Belts link the rollers of a carton conveyor inside one side rail, and hands must be kept out of them. Design the guard; 500 a year.

Take the rail's web face as y = 0, with the rollers going away from it, the axle line as z = 0, and x from mid-length. The rail is an I section: its flanges reach to y 37, with inner faces at z −38 and +38. Twelve rollers pass through, every 126 mm from x −693. Belts and pulleys lie between y 14 and 32, up to 23.5 mm from each axle. From y 32 on, the rollers are 50 mm across and turning.

The lower flange has 4.5 mm holes at x ±252 and ±630, y 23, for M4 screws from below. A cable grommet, 13 mm across, sits in it at x 567, y 8. The guard is slid over the rollers before the rail goes on. No gap to a moving roller may admit a finger.

Only a strip from y 32 to 37 is free for a wall, so the guard is thin sheet: 1.5 mm DC01, laser cut and bent. The wall's outer face is at y 35, which leaves 1.5 mm to the pulleys and keeps it 2 mm inside the flange edge.

Each roller passes a 54 mm hole, with 2 mm of air all round: too little for a finger, enough to turn freely. The wall is 74 mm high, 2 mm under the upper flange, so the rail slides on over it.

A 20 mm foot folds toward the web and rests on the lower flange, ending at y 15, clear of the grommet. It has four 5.4 mm holes for clinch nuts, since the screws come from below and nobody can hold a nut inside.

At 1,480 mm long the guard clears the last belts, and both ends fold back to 2 mm from the web. Relief at the corners lets foot and ends fold without tearing.

The part in build123d (millimetres):

```python
"""Belt guard: a wall that the rollers pass through, with a foot on the lower flange and both ends folded to the web.
Here y = 0 is the middle of the rail's 6 mm web, and y runs from the rollers toward the web: the brief's y is -3 - y. x and z are the brief's."""

from build123d import *

DOWN = (Align.CENTER, Align.CENTER, Align.MAX)
CUT = Mode.SUBTRACT
Y = Vector(0, 1, 0)
Z = Vector(0, 0, 1)
CLINCH = {4: (5.4, 7.9), 5: (6.4, 8.7)}  # self-clinching nut: hole, body
GIRDER_H = 86
GIRDER_WEB = 6
GIRDER_FLANGE = 5
ROLLERS = 12
ROLLER_PITCH = 126
ROLLER_D = 50
ROLLER_X = [(k - (ROLLERS - 1) / 2) * ROLLER_PITCH for k in range(ROLLERS)]
GUARD_L, GUARD_H, GUARD_T, GUARD_DEPTH, GUARD_FOOT, GUARD_GAP = 1480, 74, 1.5, 35, 20, 2  # closes the rail over the belts; the last is the gap round each roller, and from the folded ends to the web
GUARD_SCREWS = [(k * ROLLER_PITCH, 23) for k in (-5, -2, 2, 5)]  # along the rail, and off its web


def frame(origin, z_dir, x_dir=None):
    return Plane(origin=origin, x_dir=x_dir, z_dir=z_dir).location


def outline(points, plane=Plane.XY):
    """A sketch through (u, v) corners; a third number chamfers that corner, or rounds it if negative."""
    with BuildSketch() as sketch:
        with BuildLine():
            Polyline([p[:2] for p in points], close=True)
        make_face()
        for u, v, size in (p for p in points if len(p) == 3):
            corner = sketch.vertices().sort_by_distance((u, v, 0))[0]
            chamfer(corner, size) if size > 0 else fillet(corner, -size)
    return plane * sketch.sketch


def drilled(places, d, depth):
    with Locations(*places):
        Cylinder(d / 2, depth, align=DOWN, mode=CUT)


def on_top(points, z):
    return [Pos(x, y, z) for x, y in points]


GIRDER_FLOOR = GIRDER_FLANGE - GIRDER_H / 2  # the lower flange's top
GUARD_HOLES = [(x, -GIRDER_WEB / 2 - off) for x, off in GUARD_SCREWS]
GUARD_Y, GUARD_RELIEF = -GIRDER_WEB / 2 - GUARD_DEPTH, 2 * GUARD_T + 0.5

t, y, z, x, web = GUARD_T, GUARD_Y, GIRDER_FLOOR, GUARD_L / 2, -GIRDER_WEB / 2 - GUARD_GAP
with BuildPart() as guard:
    wall = outline([(-x, web), (-x, y, -2 * t), (x, y, -2 * t), (x, web), (x - t, web), (x - t, y + t, -t), (t - x, y + t, -t), (t - x, web)], Plane.XY.offset(z + GUARD_RELIEF))
    extrude(wall, GUARD_H - GUARD_RELIEF, dir=Z)
    foot = outline([(y, z + GUARD_H), (y, z, -2 * t), (y + GUARD_FOOT, z), (y + GUARD_FOOT, z + t), (y + t, z + t, -t), (y + t, z + GUARD_H)], Plane.YZ)
    extrude(foot, x - GUARD_RELIEF, both=True)
    drilled([frame((at, y, 0), -Y) for at in ROLLER_X], ROLLER_D + 2 * GUARD_GAP, t)
    drilled(on_top(GUARD_HOLES, z + t), CLINCH[4][0], t)

result = guard.part
```
